- Couples the two joints of a prosthetic finger, so that the tip curls as the knuckle closes.
- Datum: knuckle axis, with the finger open.
- First pin: 2 mm, fixed in the knuckle housing 8.9 mm ahead of the axis. Second pin: 2 mm, in the fingertip, 34.3 mm from the first.
- Both pins cross slots 2.3 mm wide. The housing's slot has a round floor 6.9 mm from the knuckle axis, with a gear behind it.
- As the finger closes through 84°, this part swings down over that floor. When fully closed, the straight line between the pins passes 8.1 mm from the knuckle axis.
- Pull: 113 N in a full grip, 345 N in an overload.
- The joints are open to water and grit and get no oil.
- 400 a year.

A flat bar in two narrow slots suits sheet metal. I laser-cut it from 2 mm stainless spring steel, which leaves 0.3 mm of play in the slots, and ream both holes to 2.03 mm for the pins.

A straight bar would foul. At full closing the pins' line is 8.1 mm from the knuckle axis, and half the bar's 2.6 mm width brings its edge to 6.8 mm, below the slot's floor at 6.9. So the bar bows away from the gear, by at most 1.5 mm near the first pin.

The bow costs some bending. At 345 N it is 345 × 1.5 / (2 × 2.6² / 6) = 230 MPa, plus 66 MPa of plain pull, about 300 MPa together. Spring-hard 301 takes that easily.

The eyes are 3.7 mm across and leave 0.83 mm of metal beside each hole, which is about 100 MPa in an overload. They also stay clear of the slot's floor, by 0.15 mm.

The model, in CadQuery:

```python
"""Medium link, drawn flat: the origin is the first pin's centre, not the knuckle axis; +y runs to the second pin, and -x points away from the gear."""

import math
import cadquery as cq

SIZES = {"long": (39, 35.5), "medium": (37, 31), "short": (29, 25.5)}  # knuckle to middle joint, middle joint to tip
REST = 7.5
LINK_THICK = 2
LINK_HALF = 1.3
LINK_EYE = 1.85
LINK_HOLE = 2.03
LINK_ROOT, LINK_CRANK, LINK_CRANK_ANGLE = 8.9, 7.3, 39  # the pins' places at the knuckle and at the middle joint
LINK_KNEE = (-1.5, 6)  # bowed round the worm wheel
LINK_BEND = 8  # bend radius of the middle line


def polar(r, angle):
    return r * math.cos(math.radians(angle)), r * math.sin(math.radians(angle))


def leaning(r, angle):
    """The (y, z) at r from a pivot, leaning from +z toward the palm."""
    return polar(r, 90 - angle)


def link_ends(size):
    """The link's two pins in the open finger, as (y, z) from the knuckle."""
    joint, crank = leaning(SIZES[size][0], REST), leaning(LINK_CRANK, LINK_CRANK_ANGLE + REST)
    return (0, LINK_ROOT), (joint[0] + crank[0], joint[1] + crank[1])


def link_length(size):
    return math.dist(*link_ends(size))


def beside(points, d):
    """The polyline running d to the right of the given one, with mitred corners."""
    normals = []
    for (x0, y0), (x1, y1) in zip(points, points[1:]):
        length = math.dist((x0, y0), (x1, y1))
        normals.append(((y1 - y0) / length, (x0 - x1) / length))
    side = []
    for (x, y), a, b in zip(points, normals[:1] + normals, normals + normals[-1:]):
        k = d / (1 + a[0] * b[0] + a[1] * b[1])
        side.append((x + k * (a[0] + b[0]), y + k * (a[1] + b[1])))
    return side


def rounded(outline, points, radii):
    """Carries the outline on along the points, with an arc at each inner corner."""
    for before, corner, after, radius in zip(points, points[1:], points[2:], radii):
        p = cq.Vector(*corner)
        u = (cq.Vector(*before) - p).normalized()
        v = (cq.Vector(*after) - p).normalized()
        half = u.getAngle(v) / 2
        reach = radius / math.tan(half)
        start, end = p + u * reach, p + v * reach
        mid = p + (u + v).normalized() * (radius / math.sin(half) - radius)
        outline = outline.lineTo(start.x, start.y).threePointArc((mid.x, mid.y), (end.x, end.y))
    return outline.lineTo(*points[-1])


size = "medium"

long = link_length(size)
middle = [(0, 0), LINK_KNEE, (0, long - 8), (0, long)]
right, left = beside(middle, LINK_HALF), beside(middle, -LINK_HALF)
radii = (LINK_BEND - LINK_HALF, LINK_BEND + LINK_HALF)  # inside and outside of a bend

outline = rounded(cq.Workplane("XY").moveTo(*right[0]), right, radii)
outline = rounded(outline.lineTo(*left[-1]), left[::-1], radii)
bar = outline.close().extrude(LINK_THICK)

pins = [(0, 0), (0, long)]
eyes = cq.Workplane("XY").pushPoints(pins).circle(LINK_EYE).extrude(LINK_THICK)
holes = cq.Workplane("XY").pushPoints(pins).circle(LINK_HOLE / 2).extrude(LINK_THICK)

result = bar.union(eyes).cut(holes)
```
